Design the top of an outrunner motor's rotor, which joins a steel magnet ring to the shaft and seats a propeller, at up to 15,000 rpm and 0.64 N m. Take z = 0 at the upper ends of the fourteen magnets, each 21° wide between radii 15.75 and 17.48 mm; the ring, 38 mm outside and 35 mm inside, ends at z = 1.5, the coils below reach z = 2 out to radius 13.8, the shaft has a 6.04 mm seat above an 8 mm collar whose top is at z = 2.6, and the 17 mm propeller hub sits at z = 7. The propeller nut clamps hub and bell on that collar with about 1,500 N. The motor is cooled by air, and the yearly need is 20,000.

The steel ring carries the magnetic flux, so this piece can be light: 6061-T6, turned so that spigot, bore and propeller seat run true, then milled and anodised.

A 35.08 mm spigot presses into the ring and a 6 mm bore presses on the shaft seat. The nut's force reaches the collar over about 16 mm², which gives 1,500 / 16 = 94 MPa, a third of yield. The recess inside is 32.6 mm wide and rises to z = 2.6, which leaves 0.6 mm over the coils.

Fourteen fingers, 1.2 mm wide and 2 mm long, hang between the magnets. They set the magnets' pitch during bonding, so no separate jig is needed for it.

The crown slopes from the 17 mm seat down to the rim. Four large and four small windows let air through to the coils and save mass. The large ones start just outside the seat, so the hub rests on a full ring.

CAD program (FreeCAD, mm):

```python
"""Bell."""

import math
import FreeCAD as App
import Part
from FreeCAD import Vector

MAGNETS = 14
FINGER_W, FINGER_H = 1.2, 2  # the bell's fingers stand between the magnets and set their pitch
BELL_D = 38
RING_BORE = 35
SPIGOT_H, BELL_RECESS_D, BELL_RECESS_H, BELL_RIM_H, BELL_H, BELL_BORE = 1.5, 32.6, 2.6, 3.8, 7, 6
BELL_WINDOW = [(8.8, 0, 1.6), (14.2, -9, 1.6), (16.6, 0, 14), (14.2, 9, 1.6)]
BELL_SLOT = [(9, 2.6, 1.1), (9, -2.6, 1.1), (18, 0, 1.1)]  # the small window in each spoke
WINDOW_BEVEL = 0.4
RING_PRESS = 0.08
HUB_D = 17

ORIGIN, AXIS = Vector(0, 0, 0), Vector(0, 0, 1)


def outline(corners):
    """A face inside corners (x, y, radius), each rounded with its radius."""
    edges, arcs = [], []
    for k, (x, y, r) in enumerate(corners):
        here = Vector(x, y, 0)
        a, b = [(Vector(*corners[i % len(corners)][:2], 0) - here).normalize() for i in (k - 1, k + 1)]
        half = a.getAngle(b) / 2
        middle = here + (a + b).normalize() * (r / math.sin(half) - r)
        arcs.append((here + a * (r / math.tan(half)), middle, here + b * (r / math.tan(half))))
    for k, arc in enumerate(arcs):
        edges.append(Part.LineSegment(arcs[k - 1][2], arc[0]).toShape())
        edges.append(Part.Arc(*arc).toShape())
    return Part.Face(Part.Wire(edges))


def turned(profile):
    """The half section (radius, z) of a round piece, to be revolved about z."""
    points = [Vector(x, 0, z) for x, z in profile]
    return Part.Face(Part.makePolygon(points + points[:1]))


r, spigot, bore, recess = BELL_D / 2, (RING_BORE + RING_PRESS) / 2, BELL_BORE / 2, BELL_RECESS_D / 2
section = turned([(recess, -FINGER_H), (spigot - 0.3, -FINGER_H), (spigot - 0.3, 0), (spigot, 0.3), (spigot, SPIGOT_H), (r, SPIGOT_H), (r, BELL_RIM_H - 0.6),
                  (r - 0.8, BELL_RIM_H + 0.2), (HUB_D / 2, BELL_H), (bore, BELL_H), (bore, BELL_RECESS_H + 0.3), (bore + 0.3, BELL_RECESS_H), (recess, BELL_RECESS_H)])
part = section.rotated(ORIGIN, AXIS, 45).revolve(ORIGIN, AXIS, 360)

window = outline(BELL_WINDOW).extrude(Vector(0, 0, BELL_H))
part = part.cut([window.rotated(ORIGIN, AXIS, 90 * k) for k in range(4)])

# the window edges on the crown end between its rim and the hub
crown = [e for e in part.Edges if all(BELL_RIM_H + 0.3 < v.Z < BELL_H - 0.1 for v in e.Vertexes)]
part = part.makeChamfer(WINDOW_BEVEL, crown)

slot = outline(BELL_SLOT).extrude(Vector(0, 0, BELL_H))
part = part.cut([slot.rotated(ORIGIN, AXIS, 90 * k + 45) for k in range(4)])

# the spigot's lower end is cut away between the fingers
finger = Part.makeBox(4, FINGER_W, FINGER_H, Vector(recess - 2, -FINGER_W / 2, -FINGER_H))
fingers = [finger.rotated(ORIGIN, AXIS, (180 + 360 * k) / MAGNETS) for k in range(MAGNETS)]
gaps = Part.makeCylinder(r, FINGER_H, Vector(0, 0, -FINGER_H)).cut(fingers)

result = part.cut(gaps)
Part.show(result)
```
